The cabin of a driving simulator is a car body without wheels. Each front wheel opening needs a cover. Datum: centre of the opening's arc, x toward the tail, z up.

- Opening: 310 mm radius above, straight sides below, down to the body's underside at z = −115.
- M5 threads in the body at (±265, −75) and (±165, 215).
- Ahead of the deck the cover must hang at least 60 mm below the underside, to hide what lies behind.
- The deck begins at x = 231, with its top at z = −125. The cover must not touch it.
- Left and right openings are mirror images; one part number is wanted for both.
- It carries no load.
- 20 a year.

One part number for two mirrored openings means a flat piece without folds, which is simply turned over. It is 2 mm DC01, cut by laser and powder coated.

The outline follows the opening at 308 mm radius, so an even gap of 2 mm hides small errors in the body. The lower edge hangs to z = −190, 75 mm below the underside.

The deck would stand in the way of that apron at the rear corner. There the sheet is cut away behind x = 220 and below z = −115. This leaves 11 mm in front of the deck and 10 mm above it.

Four 5.5 mm holes take the M5 screws. They lie symmetrically about x = 0, near the rim, where they hold the edge against rattling.

The model, in OpenSCAD:

```openscad
// Front arch panel, drawn flat in the car's own measures: x points to the tail,
// y is the height over the body's underside, and the centre of the opening's arc,
// from which the brief measures x and z, lies at (-1285, 115).

$fn = 96;

CLEAR = 5.5;  // M5
DECK_FRONT = -1050;
PANEL_T = 2;
ARCH = [-1285, 115, 310];  // centre x and z, radius
VALANCE = 75;
ARCH_SCREWS = [[-1550, 40], [-1020, 40], [-1450, 330], [-1120, 330]];

module arch_outline(grow) {
    r = ARCH[2] + grow;
    translate([ARCH[0], ARCH[1]]) {
        circle(r, $fn = 360);
        translate([-r, -2 * ARCH[2]])
            square([2 * r, 2 * ARCH[2]]);
    }
}

linear_extrude(PANEL_T)
    difference() {
        intersection() {
            arch_outline(-2);
            translate([ARCH[0] - 500, -VALANCE])
                square(1000);
        }
        translate([DECK_FRONT - 15, -200])
            square(200);
        for (p = ARCH_SCREWS)
            translate(p)
                circle(d = CLEAR);
    }
```
